A vehicle carries 150 kg on its hatches, whose skin is only 1.2 mm steel. Three of these beams per vehicle, 180 a year, take the load across to posts on the tub's walls. Reckon with half the payload, 735 N, at the middle of one beam.

Measure from the underside of the hatch skin and the hatch's middle. The hatch's side walls have their inner faces at ±313.8 mm. The opening in the deck below ends at ±310, the deck's top is 12.8 mm down, and a seal on it reaches 10.3 mm down, in to ±311. The posts stand against walls at ±278.5 and reach 16 mm inward. They are 40 mm wide and are set to the beam's height at assembly. There is room for 40 mm of depth. The beam lifts off with the hatch.

The skin above can be half of the beam. I fold a channel, 44 mm wide and 25 deep, open toward the skin, so that welding closes it to a box. In 1.2 mm steel the box has a section modulus of about 1,465 mm3. The load gives 735 x 557 / 4 = 102 N m, and so 70 MPa.

The web is 600 mm long. It covers the posts at both ends and still drops through the 620 mm opening with 10 mm to spare a side. Its 44 mm width covers the 40 mm posts.

Only the upright sides reach farther, as shallow ears that run to the hatch's walls. They are 10 mm deep where they leave the web and 7.5 at the wall, so they pass above the seal and the deck's edge. The part is laser-cut and takes two bends.

The part in CadQuery (millimetres):

```python
"""Hatch stiffener."""

import cadquery as cq

thin_sheet = 1.2
hatch_width = 630
stiffener_width = 44
stiffener_deep = 25
stiffener_half = 300

wall = hatch_width / 2 - thin_sheet

# the channel's upright sides reach further than its web, by an ear at each end; the beam runs along y
end = [
    (stiffener_half, -stiffener_deep),
    (stiffener_half, -10),
    (wall, -7.5),
    (wall, -2),
    (wall - 2, 0),
]
side = end + [(-y, z) for y, z in reversed(end)]

# bent with an inner radius of one thickness
inside = (
    cq.Workplane("XY", origin=(0, 0, thin_sheet - stiffener_deep))
    .box(stiffener_width - 2 * thin_sheet, hatch_width, stiffener_deep, centered=(True, True, False))
    .faces("<Z")
    .edges("|Y")
    .fillet(thin_sheet)
)

result = (
    cq.Workplane("YZ")
    .polyline(side)
    .close()
    .extrude(stiffener_width / 2, both=True)
    .faces("<Z")
    .edges("|Y")
    .fillet(2 * thin_sheet)
    .cut(inside)
)
```
